Everything that turns in a motor's optical encoder sits on this piece. With zero at the rear face of the rear bearing and forward toward the motor, two bearings of 8 bore lie at 0 to 5 and 6 to 11; their inner rings are 10.5 across. A drive hub of 7 H7 bore, with a flat 2.7 from the axis, lies from 11 to 18 and is pressed on. Behind, a glass code disc, 46 across with a 12 bore and 1 thick, has its front face at -2.5 and must be shifted until it runs true to 2 µm. A disc magnet, 6 x 2 and magnetised across, must face a sensor board at -6. Speed reaches 3000 rpm with hardly any load; 20,000 a year.

The disc's true running decides this design, and no turned seat gives 2 µm by itself. The disc therefore rests on a flat flange 20 across, over a pilot of only 11.7. That leaves 0.3 of play to nudge it before it is bonded.

The journal is 7.97, which leaves a film of adhesive under both bearings. A shoulder of 10.4 stops the rear one without touching its shield. In front, a stub of 7.03 h6 with a milled flat takes the hub.

The rear end stops at -4.5, 1.5 short of the board, with a pocket of 6.1 x 2 for the magnet. A magnetic steel would short its field, so I use 303 stainless, which is also easy to cut. The piece is turned from bar, with journal and shoulder in one chucking.

The part in build123d (millimetres):

```python
"""Encoder spindle, on Z, with +Z forward. z = 0 is the motor's mounting face; the brief's zero, the rear face of the encoder's rear bearing, lies at z = -127.
REAR_BEARING_Z belongs to the motor's own rear bearing."""

from build123d import *

REAR_BEARING_Z = -98
SMALL_BEARING, SMALL_BEARING_ZS = (8, 16, 5), (-121, -127)  # 688
HUB_T = 4
MOTOR_HUB, ENCODER_HUB = (8, 13, 4), (7, 11.2, 3)  # bore, and diameter and length of the boss
HUB_GRIP, HUB_FLAT = 0.03, 0.8  # each is pressed on a stub with a flat
SLIDER_T = 2.2
SLIDER_GAP = 0.4
DISC_BORE = 12
DISC_Z = -129.5
DISC_SEAT_D = 20
DISC_PLAY = 0.3  # room to shift the disc until its track runs true
SPINDLE_D, SPINDLE_END, SPINDLE_SHOULDER_D, TURN_MAGNET = 8 - 0.03, -131.5, 10.4, (6, 2)
STUB_END = REAR_BEARING_Z - MOTOR_HUB[2] - HUB_T
SPINDLE_STUB_D, SPINDLE_FLAT = ENCODER_HUB[0] + HUB_GRIP, ENCODER_HUB[0] / 2 - HUB_FLAT
SLIDER_Z = STUB_END - SLIDER_GAP - SLIDER_T / 2
SPINDLE_FRONT = SLIDER_Z - SLIDER_T / 2 - SLIDER_GAP
BASE_LIP_Z = SMALL_BEARING_ZS[0] + SMALL_BEARING[2]


def rounded(points):
    """A polygon; a third number is the radius of that corner."""
    with BuildSketch() as shape:
        Polygon(*[p[:2] for p in points], align=None)
        for x, y, radius in (p for p in points if len(p) == 3):
            fillet(shape.vertices().sort_by_distance((x, y, 0))[0], radius)
    return shape.sketch


def half_section(points):
    """A section of (radius, z), to be revolved about Z."""
    return Plane.XZ * rounded(points)


DISC_PILOT_R = (DISC_BORE - DISC_PLAY) / 2
SPINDLE = [(SPINDLE_STUB_D / 2 - 0.3, SPINDLE_FRONT), (SPINDLE_STUB_D / 2, SPINDLE_FRONT - 0.5), (SPINDLE_STUB_D / 2, BASE_LIP_Z - 0.2), (SPINDLE_D / 2, BASE_LIP_Z - 0.7), (SPINDLE_D / 2, SMALL_BEARING_ZS[1]),
           (SPINDLE_SHOULDER_D / 2, SMALL_BEARING_ZS[1]), (SPINDLE_SHOULDER_D / 2, DISC_Z + 1.5), (DISC_SEAT_D / 2, DISC_Z + 1.5), (DISC_SEAT_D / 2, DISC_Z),
           (DISC_PILOT_R, DISC_Z), (DISC_PILOT_R, SPINDLE_END + 0.3), (DISC_PILOT_R - 0.3, SPINDLE_END)]
MAGNET_POCKET_D = TURN_MAGNET[0] + 0.1

with BuildPart() as spindle:
    revolve(half_section([(0, SPINDLE_FRONT), *SPINDLE, (0, SPINDLE_END)]), Axis.Z)
    with Locations((0, 0, SPINDLE_END)):
        Cylinder(MAGNET_POCKET_D / 2, TURN_MAGNET[1], align=(Align.CENTER, Align.CENTER, Align.MIN), mode=Mode.SUBTRACT)
    with Locations((SPINDLE_FLAT, 0, BASE_LIP_Z - 0.2)):
        Box(SPINDLE_D, SPINDLE_D, 10, align=(Align.MIN, Align.CENTER, Align.MIN), mode=Mode.SUBTRACT)

result = spindle.part
```
